Two plastic water tanks stand loose on rubber pads on the deck of a mobile robot. Small stops round them keep them in place and still let them lift straight out.

- The deck is 4 mm steel. The tanks' floors lie 5 mm above it, and their lower edges are rounded at 14 mm, so a wall is upright only from 19 mm up.
- The stop's face stands 1 mm outside the tank's outline. Most stops have no free deck outside the tank.
- Push to allow for: 60 N on one stop, from 24 kg in hard braking.
- One of the stops holds a level switch instead, 28 mm in diameter, centred 25 mm above the deck.
- Water and detergent drip on them.
- Seven per robot, 8,400 a year.

The foot has to go under the tank, into a gap of 5 mm. Sheet of 2 mm plus a low M4 button head of 2.2 mm makes 4.2 mm, which leaves 0.8 mm.

So the stop is an angle of 2 mm stainless 304, laser-cut and bent once. It needs no coating where the tank rubs. The back is 50 wide and 36 high, so 17 mm of it faces upright wall above the rounded edge. The foot is 19 long with two holes 32 apart.

60 N at the top edge gives 60 × 36 = 2,160 N mm. Across the foot at the holes, 41 mm of metal remain, so the stress is 79 MPa, well under the steel's yield of about 200 MPa. Turned round, with its foot outward, the same piece offers a flat back for the level switch, which overhangs it by 3 mm. Its top corners are rounded and tumbling takes off the burrs, as hands reach in here.

The part in build123d (millimetres):

```python
"""Tank stop."""

import math
from build123d import *

X = Vector(1, 0, 0)
Z = Vector(0, 0, 1)
CUT = Mode.SUBTRACT
HEAVY = 4
LIGHT = 2
TANK_STOP_FEET = [(11, -16), (11, 16)]


def outline(corners):
    """A face from (u, v) or (u, v, corner radius)."""
    face = Face(Wire.make_polygon([c[:2] for c in corners]))
    for u, v, radius in (c for c in corners if len(c) == 3):
        face = face.fillet_2d(radius, [face.vertices().sort_by_distance((u, v, 0))[0]])
    return face if face.normal_at().Z > 0 else -face


def prism(plane, corners, start, end):
    return Solid.extrude(plane.offset(start) * outline(corners), plane.z_dir * (end - start))


def rod(at, way, d, length, draft=0):
    """A cylinder from a point; with draft it widens on its way."""
    plane = Plane(at, z_dir=way)
    return Solid.make_cone(d / 2, d / 2 + length * math.tan(math.radians(draft)), length, plane) if draft else Solid.make_cylinder(d / 2, length, plane)


def flange(a, b, out, up, t, leg=0):
    """A right-angled bend along a to b, which lie on the sheet's inner face, and the straight leg after it."""
    plane, run = Plane(Vector(a) + up * t, out, out.cross(up)), Vector(b) - Vector(a)
    arcs = [Edge.make_three_point_arc((0, -r), (r / math.sqrt(2), -r / math.sqrt(2)), (r, 0)) for r in (t, 2 * t)]
    tip = [(t, 0), (t, leg), (2 * t, leg), (2 * t, 0)] if leg else [(t, 0), (2 * t, 0)]
    return Solid.extrude(plane * Face(Wire([*arcs, Edge.make_line((0, -t), (0, -2 * t)), *(Edge.make_line(p, q) for p, q in zip(tip, tip[1:]))])), run)


def drilled(points, d, z):
    return [rod((*p, z - 1), Z, d, 6) for p in points]


def angle(wide, foot, high, t=HEAVY):
    """A bracket of sheet: its foot lies along x on z = 0, its back stands on x = 0."""
    half = wide / 2
    return [prism(Plane.XY, [(2 * t, -half), (foot, -half, 4), (foot, half, 4), (2 * t, half)], 0, t), flange((2 * t, -half, t), (2 * t, half, t), -X, Z, t),
            prism(Plane.YZ, [(-half, 2 * t), (half, 2 * t), (half, high, 6), (-half, high, 6)], 0, t)]


with BuildPart() as stop:
    add(angle(50, 19, 36, LIGHT))
    add(drilled(TANK_STOP_FEET, 4.5, 0), mode=CUT)

result = stop.part
```
